Drive-end casing of a water-cooled servo motor. It carries the front bearing and turns the cooling water back. Datum: mounting face, z rearward, y up.

- Machine: pilot 110 j6 x 3.5 forward; four M8 socket-head screws from behind, 130 circle, at 45°.
- Steel bearing, 62 x 16, z 13.5 to 29.5. Its 82 mm cap needs a floor at z 9.3, four M4 on a 70 circle.
- Stator casing at z 70: bore 108, 6 deep; 4 mm dowel at (12, -58), 8 proud.
- Eight M5 x 120 tie screws ending at z 140, at (±22, ±55.8) and (±55.8, ±22).
- Eight water tubes, 7 mm, 5 proud, at (±31, ±53) and (±53, ±31). Join the two on each side.
- Coil ends, radius 50.5, reach forward to z 66.
- Rating plate, 32.5 x 26.5, on the -x side at z 46, on two 2 mm pins 23 apart. An M6 lifting eye on the -x and +x sides, at y 30.5, z 25, for the 11 kg motor.
- Loads: 1,360 N radial at the bearing, 25 N m, water with corrosion inhibitor at 6 bar. Splashed; 50 K warming.
- 2,000 a year.

The bearing seat and the water turns decide this part. Grey iron expands almost like the bearing; aluminium would open the 62 mm seat by about 0.03 mm more than the ring grows over 50 K. Sand casting with one core suits the hollow inside at 2,000 a year.

- The body is a cross. Its corner grooves leave a 14 mm way to each M8 head, which seats on 8.5 mm of flange.
- Tie-screw heads sit 20 mm deep from the front, since 140 - 120 = 20.
- Each side has a rib over a cross bore that joins its two tubes. The bore is 5.1 mm, drilled from an 8 mm plug seat. Only 1 mm of iron parts it from the tie holes, so it is sized for a thin stainless liner.
- Tube seats have recesses for O-rings, and the 5.5 mm long spigot into the stator casing has an O-ring groove.
- Four ribs, 5.5 mm thick at the root, tie the bearing hub to the front and outer walls against the belt pull.

CAD program (CadQuery, mm):

```python
"""Front shield."""

import math
import cadquery as cq

FLAT = 180


def rnd(radius):
    return "round", radius


def cham(length):
    return "chamfer", length


def tan(degrees):
    return math.tan(math.radians(degrees))


def polar(radius, degrees):
    return radius * math.cos(math.radians(degrees)), radius * math.sin(math.radians(degrees))


def plane(origin, x_dir, normal):
    return cq.Plane(cq.Vector(*origin), cq.Vector(*x_dir), cq.Vector(*normal))


def spot(origin, outward):
    """The mouth of a hole."""
    return plane(origin, (outward[2], 0, -outward[0]), outward).location


def turn(degrees):
    return cq.Location(cq.Vector(0, 0, 0), cq.Vector(0, 0, 1), degrees)


def eightfold(along, out):
    return [(sx * a, sy * b) for sx, sy in ((1, 1), (-1, 1), (-1, -1), (1, -1)) for a, b in ((out, along), (along, out))[::sx * sy]]


def outline(points):
    """A closed outline; a point's third item rounds or chamfers its corner."""
    sketch = cq.Sketch().polygon([p[:2] for p in [*points, points[0]]])
    for x, y, (kind, size) in (p for p in points if len(p) == 3):
        vertex = sketch.reset().vertices(cq.selectors.NearestToPointSelector((x, y, 0)))
        sketch = vertex.fillet(size) if kind == "round" else vertex.chamfer(size)
    return sketch.reset()


def revolved(points):
    """A round shape from its (radius, z) outline."""
    return cq.Workplane("XZ").placeSketch(outline(points)).revolve(360, (0, 0, 0), (0, 1, 0))


def drilled(d, depth, thread=0, thread_depth=0, mouth=0.3, point=140, approach=0.5):
    """The room that a drill, its tap and its countersink clear, from Z = 0 down."""
    r, top = d / 2, (thread or d) / 2
    entry = [(top + mouth, approach), (top + mouth, 0), (top, -mouth)] if mouth else [(top, approach)]
    tapped = [(top, -thread_depth), (r, -thread_depth)] if thread else []
    tip = 0 if point == FLAT else r / tan(point / 2)
    return revolved([(0, approach), *entry, *tapped, (r, -depth), (0, -depth - tip)]).val()


FORWARD = (0, 0, -1)
REARWARD = (0, 0, 1)
NEAR = (-1, 0, 0)
FAR = (1, 0, 0)
QUARTERS = (0, 90, 180, 270)
HALF, DRAFT = 63, 1
BAND, BAND_EDGE, BAND_RECESS = 22, 62.6, 0.5
ARM_TIP, ARM_EDGE, ARM_ROOT, GROOVE_R, EDGE_R = 38.7, 61.2, 39.2, 7, 1.5
HOUSING_AT = 70
GLAND_DEPTH = 1.2
GLAND_W = 2
PILOT_R, PILOT_H, MOUNT_R, MOUNT_D = 55, 3.5, 65, 9
FLANGE_T, FLANGE_CORNER_R, FLANGE_FLAT, FLANGE_CORNER_ANGLE, COLLAR_END = 9, 77.5, 26, 42.5, 12
RECESS_R, RECESS_FLOOR = 49.5, 4
STRIP_AT, STRIP_W, STRIP_FACE, BLEND_R, BLEND_END = 8.5, 3.5, 62.2, 2.5, 59
RELIEF_D, RELIEF_AT, RELIEF_W = 16, 8.5, 3
SCREW_WAY_D = 14  # passes the head of an ISO 4762 M8; at 225 degrees a web on the motor's rear casing stands in line, so that screw takes a ball-end key, tilted 5 degrees
MOUNT_ANGLES = [45 + a for a in QUARTERS]
FRONT_BEARING, FRONT_BEARING_AT = (30, 62, 16), 13.5
FRONT_SEAT_PLAY = 0.015
FRONT_SEAT_R, FRONT_SEAT_END = (FRONT_BEARING[1] + FRONT_SEAT_PLAY) / 2, FRONT_BEARING_AT + FRONT_BEARING[2]
CAP_R = 41
CAP_T = 8
CAP_SCREW_R = 35
CAP_AT = 1
CAP_NIP = 0.3  # under the flange, so that the spigot clamps the bearing's outer ring
CAP_SEAT = CAP_AT + CAP_T + CAP_NIP
SPIGOT_PLAY = 0.035
CAP_SCREWS = [polar(CAP_SCREW_R, a) for a in QUARTERS]
STACK_AT = 76
STATOR_R = 55
DOWEL_D = 4
PIPE_ALONG, PIPE_OUT, RISE = 31, 53, 25
PIPES = eightfold(PIPE_ALONG, PIPE_OUT)
PIPE_D = 7
PIPE_PROUD = 5
PIPE_SEAT = drilled(PIPE_D + 0.4, PIPE_PROUD + 0.5, mouth=0)
PIPE_GLAND = drilled(PIPE_D + 2 * GLAND_DEPTH, GLAND_W + 0.4, mouth=0.5, point=FLAT)  # the mouth is 0.4 wider than the O-ring
PLUG_D = 8
TIES = eightfold(22, 55.8)
TIE_SINK = 20
TIE_HOLE_D = 5.3
GUIDE = (12, -58)
GUIDE_PROUD = 8
GUIDE_HOLE = drilled(DOWEL_D + 0.1, GUIDE_PROUD + 1, mouth=0.5)
RIB_AT, RIB_TOP, RIB_R, RIB_FOOT, RIB_BASE, RIB_BLEND_R = 48.5, 67.5, 7, 16, 61, 14
RIB_PLUG = 61
RIB_BORE, RIB_BORE_D, CROSS_BORE_L = 62, 4.5, 59.5
CROSS_PIPE_D, CROSS_PIPE_L = 5, 55  # carries the water past the two tie holes
CHAMBER_L = ARM_TIP - CROSS_PIPE_L / 2  # behind the plug; the cross bore starts on its flat floor
RIB_CROWN = 0.7  # draft on the upper and lower rib
PAD_AT, PAD_L, PAD_H, PAD_TOP = 46, 34.5, 29.5, 67.7
STUD_PITCH = 23
STUD_D = 2
EYE_AT, EYE_HEIGHT, EYE_FACE, EYE_FACE_D = 25, 30.5, 61.2, 18
FRONT_SPIGOT_R, SPIGOT_BORE_R, SPIGOT_GLAND = 54, 51, 2
FRONT_WALL_END, FRONT_ROOM_R, FRONT_HUB_END, FRONT_SHOULDER_R, FRONT_ROOM_END = 14.5, 52.5, 33.5, 28, 60
FRONT_ROOM = [(35.5, FRONT_HUB_END, rnd(2)), (39, FRONT_WALL_END + 10, rnd(4)), (39.5, FRONT_WALL_END, rnd(3)), (FRONT_ROOM_R, FRONT_WALL_END, rnd(3)),
              (FRONT_ROOM_R, FRONT_ROOM_END - 3), (SPIGOT_BORE_R, FRONT_ROOM_END)]
FRONT_BORE = [(RECESS_R, -PILOT_H, cham(0.4)), (RECESS_R, RECESS_FLOOR, rnd(1)), (CAP_R + 0.2, RECESS_FLOOR, cham(0.3)), (CAP_R + 0.2, CAP_SEAT),
              (FRONT_SEAT_R, CAP_SEAT, cham(0.8)), (FRONT_SEAT_R, FRONT_SEAT_END), (FRONT_SHOULDER_R, FRONT_SEAT_END), (FRONT_SHOULDER_R, FRONT_HUB_END)]
RIB_MOUTHS = [turn(a) * spot((ARM_TIP, RIB_PLUG, RIB_AT), FAR) for a in QUARTERS]
CHAMBER_FLOORS = [turn(a) * spot((ARM_TIP - CHAMBER_L, RIB_BORE, RIB_AT), FAR) for a in QUARTERS]
EYES = [spot((s * EYE_FACE, EYE_HEIGHT, EYE_AT), (s, 0, 0)) for s in (-1, 1)]
STUDS = [spot((-PAD_TOP, 0, PAD_AT + s * STUD_PITCH / 2), NEAR) for s in (-1, 1)]
FRONT_HOLES = {
    "mounting hole": (drilled(MOUNT_D, FLANGE_T + 1.5, mouth=0.5), [spot((*polar(MOUNT_R, a), 0), FORWARD) for a in MOUNT_ANGLES]),
    "tie counterbore": (drilled(9, TIE_SINK, mouth=0, point=FLAT), [spot((*p, 0), FORWARD) for p in TIES]),
    "tie hole": (drilled(TIE_HOLE_D, HOUSING_AT - TIE_SINK + 0.5), [spot((*p, HOUSING_AT), REARWARD) for p in TIES]),
    "cap thread": (drilled(3.3, 12.5, 4, 10), [spot((*p, CAP_SEAT), FORWARD) for p in CAP_SCREWS]),
    "dowel hole": (GUIDE_HOLE, [spot((*GUIDE, HOUSING_AT), REARWARD)]),
    "pipe seat": (PIPE_SEAT, [spot((*p, HOUSING_AT), REARWARD) for p in PIPES]),
    "pipe gland": (PIPE_GLAND, [spot((*p, HOUSING_AT), REARWARD) for p in PIPES]),
    "plug seat": (drilled(PLUG_D, CHAMBER_L, point=FLAT, approach=15), RIB_MOUTHS),
    "cross bore": (drilled(CROSS_PIPE_D + 0.1, CROSS_BORE_L, mouth=0, point=118), CHAMBER_FLOORS),
    "rising bore": (drilled(RIB_BORE_D, 20, mouth=0, point=118),  # from the floor of each pipe seat to an end of the cross pipe
                    [turn(a) * spot((s * PIPE_ALONG, PIPE_OUT, HOUSING_AT - PIPE_PROUD + 0.3), (0, -tan(RISE), 1)) for a in QUARTERS for s in (-1, 1)]),
    "lifting thread": (drilled(5, 13, 6, 10), EYES),
    "stud hole": (drilled(STUD_D, 5, mouth=0), STUDS),
}
REAR_SPIGOT_L = 5.5


def gland(bore_r, start):
    """An O-ring groove in a spigot."""
    inner, outer, end = bore_r - GLAND_DEPTH, bore_r + 0.5, start + GLAND_W
    return revolved([(inner, start), (outer, start), (outer, end), (inner, end)])


def symmetric(half):
    return [*half, *[(-p[0], *p[1:]) for p in reversed(half) if p[0]]]


def cross_points(recessed=True):
    """Four crowned arms with a tool groove between each two; the side arms have a sunken band."""
    points = []
    for angle in QUARTERS:
        band = [(BAND - BAND_RECESS, BAND_EDGE - BAND_RECESS)] * recessed if angle % 180 else [(0, HALF)]
        arm = [(ARM_ROOT, ARM_ROOT, rnd(GROOVE_R)), *symmetric([(ARM_TIP, ARM_EDGE, rnd(EDGE_R)), (BAND, BAND_EDGE), *band])]
        c, s = (round(v) for v in polar(1, angle))
        points += [(x * c - y * s, x * s + y * c, *corner) for x, y, *corner in arm]
    return points


def cross_profile(recessed=True):
    return outline(cross_points(recessed))


def flange():
    """Barrel-sided, with rounded corners."""
    fall = (HALF - BAND_EDGE) * FLANGE_FLAT / BAND
    low, high = polar(FLANGE_CORNER_R, FLANGE_CORNER_ANGLE), polar(FLANGE_CORNER_R, 90 - FLANGE_CORNER_ANGLE)
    side = cq.Edge.makeTangentArc(cq.Vector(HALF - fall, FLANGE_FLAT, 0), cq.Vector(-fall, FLANGE_FLAT, 0), cq.Vector(*low, 0))
    middle = side.positionAt(0.5)
    blank = (
        cq.Workplane()
        .lineTo(HALF, 0)
        .lineTo(HALF - fall, FLANGE_FLAT)
        .threePointArc((middle.x, middle.y), low)
        .threePointArc(polar(FLANGE_CORNER_R + 0.4, 45), high)
        .threePointArc((middle.y, middle.x), (FLANGE_FLAT, HALF - fall))
        .lineTo(0, HALF)
        .close()
        .extrude(COLLAR_END)
        .mirror("YZ", union=True)
        .mirror("XZ", union=True)
    )
    # the back falls away from the parting
    drop = HALF * tan(DRAFT)
    roof = [(-2 * HALF, -1), (2 * HALF, -1), (2 * HALF, FLANGE_T - drop), (0, FLANGE_T + drop), (-2 * HALF, FLANGE_T - drop)]
    return blank.intersect(cq.Workplane("XZ").polyline(roof).close().extrude(2 * HALF, both=True))


def rib_section():
    apex = RIB_TOP - RIB_R + RIB_R * math.sqrt(2)
    half = [(RIB_FOOT, STATOR_R), (RIB_FOOT, RIB_BASE), (apex - RIB_BASE, RIB_BASE, rnd(RIB_BLEND_R)), (0, apex, rnd(RIB_R))]
    return outline(symmetric(half))


def water_rib(crowned):
    """The swelling over a cross bore, blended into the upper arm."""
    sections = [rib_section().moved(cq.Location(cq.Vector(0, 0 if x else RIB_CROWN, x))) for x in (-ARM_TIP, *[0] * crowned, ARM_TIP)]
    return (
        cq.Workplane(plane((0, 0, RIB_AT), REARWARD, NEAR))
        .placeSketch(*sections)
        .loft(ruled=True)
        .faces("<X or >X")
        .edges()
        .filter(lambda e: e.Center().y > RIB_BASE - 1)
        .fillet(EDGE_R)
    )


def flange_blend():
    """The fillet from a tool groove to the flange's back."""
    flank = ARM_ROOT + (ARM_TIP - ARM_ROOT) * (BLEND_END - ARM_ROOT) / (ARM_EDGE - ARM_ROOT)
    start, root, end = (cq.Vector(x, y, FLANGE_T) for x, y in ((flank, BLEND_END), (ARM_ROOT, ARM_ROOT), (BLEND_END, flank)))
    groove = cq.Wire.makePolygon([start, root, end]).fillet(GROOVE_R)
    corner = [(BLEND_R + 0.5, -0.1), (BLEND_R + 0.5, -1), (-1, -1), (-1, BLEND_R), (0.1, BLEND_R)]
    return (
        cq.Workplane(cq.Plane(start, cq.Vector(*REARWARD), start - root))
        .polyline(corner)
        .radiusArc(corner[0], -(BLEND_R + 0.7))
        .close()
        .sweep(groove)
    )


def flange_strip(side):
    """A narrow sunken flat on a side of the flange."""
    depth = 1.5
    spread = 2 * depth * tan(20)
    return (
        cq.Workplane(plane((side * STRIP_FACE, 0, STRIP_AT), REARWARD, (side, 0, 0)))
        .rect(STRIP_W, 2 * (BAND - 1))
        .workplane(offset=depth)
        .rect(STRIP_W + spread, 2 * (BAND - 1) + spread)
        .loft()
    )


def plate_pad():
    depth = 7
    spread = depth * tan(2)
    top, foot = (cq.Sketch().rect(PAD_L + 2 * s, PAD_H + 2 * s).vertices().fillet(1 + s).reset() for s in (0, spread))
    return (
        cq.Workplane(plane((-PAD_TOP, 0, PAD_AT), REARWARD, FAR))
        .placeSketch(top, foot.moved(cq.Location(cq.Vector(0, 0, depth))))
        .loft()
    )


def front_rib():
    """One of four ribs that tie the bearing hub to the wall"""
    height = 12
    narrowing = 2 * height * tan(2)
    return (
        cq.Workplane(origin=(45, 0, FRONT_WALL_END - 1))
        .rect(19, 5.5)
        .workplane(offset=height)
        .rect(19 - narrowing, 5.5 - narrowing)
        .loft()
    )


shield = (
    flange()
    .union(cq.Workplane(origin=(0, 0, FLANGE_T)).placeSketch(cross_profile(recessed=False)).extrude(COLLAR_END - FLANGE_T))
    .union(cq.Workplane(origin=(0, 0, COLLAR_END)).placeSketch(cross_profile()).extrude(HOUSING_AT - COLLAR_END))
)
for a in QUARTERS:
    for feature in (water_rib(a % 180 == 0), flange_blend()):
        shield = shield.union(feature.rotate((0, 0, 0), (0, 0, 1), a))
for side in (-1, 1):
    shield = shield.cut(flange_strip(side))
shield = (
    shield.union(plate_pad())
    .union(revolved([(RECESS_R, 0), (RECESS_R, -PILOT_H), (PILOT_R, -PILOT_H, cham(1)), (PILOT_R, 0)]))
    .union(revolved([(SPIGOT_BORE_R, HOUSING_AT), (FRONT_SPIGOT_R - SPIGOT_PLAY, HOUSING_AT),
                     (FRONT_SPIGOT_R - SPIGOT_PLAY, HOUSING_AT + REAR_SPIGOT_L, cham(0.5)), (SPIGOT_BORE_R, HOUSING_AT + REAR_SPIGOT_L)]))
    .cut(revolved([(0, -PILOT_H - 1), (RECESS_R + 1, -PILOT_H - 1), (RECESS_R + 1, -PILOT_H), *FRONT_BORE, *FRONT_ROOM,
                   (SPIGOT_BORE_R, STACK_AT), (0, STACK_AT)]))
)
for a in MOUNT_ANGLES:
    shield = shield.union(front_rib().rotate((0, 0, 0), (0, 0, 1), a))
shield = shield.cut(gland(FRONT_SPIGOT_R, HOUSING_AT + SPIGOT_GLAND))

# seats of the mounting screws' heads
seats = cq.Workplane(origin=(0, 0, RELIEF_AT)).polarArray(MOUNT_R + RELIEF_D / 2, MOUNT_ANGLES[0], 360, 4).slot2D(2 * RELIEF_D, RELIEF_D).extrude(RELIEF_W)
screw_ways = cq.Workplane(origin=(0, 0, RELIEF_AT)).polarArray(MOUNT_R, MOUNT_ANGLES[0], 360, 4).circle(SCREW_WAY_D / 2).extrude(HOUSING_AT - RELIEF_AT)
shield = shield.cut(seats).cut(screw_ways)

# seats of the lifting eyes
eye_seat = cq.Workplane().circle(EYE_FACE_D / 2).extrude(3).val()
for place in EYES:
    shield = shield.cut(cq.Workplane(obj=eye_seat.moved(place)))

holes = [hole.moved(place) for hole, places in FRONT_HOLES.values() for place in places]
shield = shield.cut(cq.Workplane().newObject(holes))

result = shield
```
